Installers mark each relay socket with their own circuit names, on small plates that can be changed. Two per socket make 1,000,000 a year. Each plate:
- lies flush in a recess 4.4 mm wide, 8.2 mm long and 1 mm deep;
- leaves a gap of about 0.5 mm at one end of the recess, where a small screwdriver goes in to lift it;
- is held through a hole in the recess's floor, 2.2 mm wide and 4.7 mm along the recess, centred 4.3 mm from the end with the gap. The hole is 4.8 mm deep and opens into a hollow;
- pushes in from the front by thumb, without tools;
- offers as much light, flat surface for writing as the recess allows;
- sits close to live parts, so its plastic must be rated V-0.

The hole goes right through, so the plate can hold itself by snapping behind it. Plate and clip are one injection moulding in light PA6 V0, unfilled so that the legs can flex.

The plate is 4.2 × 7.6 × 1 mm, which leaves the lifting gap at one end. Its lower end edges are bevelled by 0.5 mm, so a blade in the gap gets under it.

Two legs, 2 mm wide and 0.8 mm thick, span 4.6 mm in the hole. Barbs of 0.4 mm catch behind it, and tapered noses, 1.2 mm long, squeeze the legs together on the way in. Each leg then bends by 0.35 mm: a strain of 1.5 × 0.8 × 0.35/4.8² = 1.8%, fine for a few changes.

The backs of the barbs are ramped too. Square ones would hold until something broke; these let go when the plate is prised up.

The mould opens across the plate, so the barbs need no slide.

CAD program (FreeCAD, mm):

```python
"""Legend."""

import math

import FreeCAD as App
import Part
from FreeCAD import Vector

DRAFT = 0.5
PLAY = 0.1
SIDES = (-1, 1)
LEGEND_W = 4.2
LEGEND_L = 7.6
LEGEND_T = 1
CLIP_W, CLIP_SPAN, CLIP_T, CLIP_L, CLIP_BARB, CLIP_NOSE = 2, 4.6, 0.8, 4.8, 0.4, 1.5
CLIP_RAMP = 0.3  # on the barbs' backs, so that the legend can be prised out


def section(x):
    """The corners of the plate's profile at x, narrowed by the draft."""
    inset = abs(x) * math.tan(math.radians(DRAFT))
    y, bottom, top = LEGEND_L / 2 - inset, inset, LEGEND_T - inset
    chamfer = LEGEND_T / 2 - inset * (2 - math.sqrt(2))
    return [
        Vector(x, -y, top),
        Vector(x, -y, bottom + chamfer),
        Vector(x, -y + chamfer, bottom),
        Vector(x, y - chamfer, bottom),
        Vector(x, y, bottom + chamfer),
        Vector(x, y, top),
    ]


def polygon(points):
    return Part.Face(Part.makePolygon(points + points[:1]))


# The plate's profile is largest in the middle of its width and shrinks towards both long sides
left, middle, right = [section(x) for x in (-LEGEND_W / 2, 0, LEGEND_W / 2)]
faces = [polygon(left[::-1]), polygon(right)]
for a, b in ((left, middle), (middle, right)):
    for i in range(len(a)):
        j = (i + 1) % len(a)
        faces.append(polygon([a[i], a[j], b[j], b[i]]))
plate = Part.Solid(Part.Shell(faces))

outer, inner, end = CLIP_SPAN / 2, CLIP_SPAN / 2 - CLIP_T, -CLIP_L - CLIP_NOSE
leg = [(inner, PLAY), (inner, end), (outer, end), (outer + CLIP_BARB, -CLIP_L - CLIP_RAMP), (outer, -CLIP_L), (outer, PLAY)]
legs = []
for side in SIDES:
    profile = polygon([Vector(-CLIP_W / 2, side * y, z) for y, z in leg])
    legs.append(profile.extrude(Vector(CLIP_W, 0, 0)))

result = plate.multiFuse(legs).removeSplitter()
Part.show(result)
```
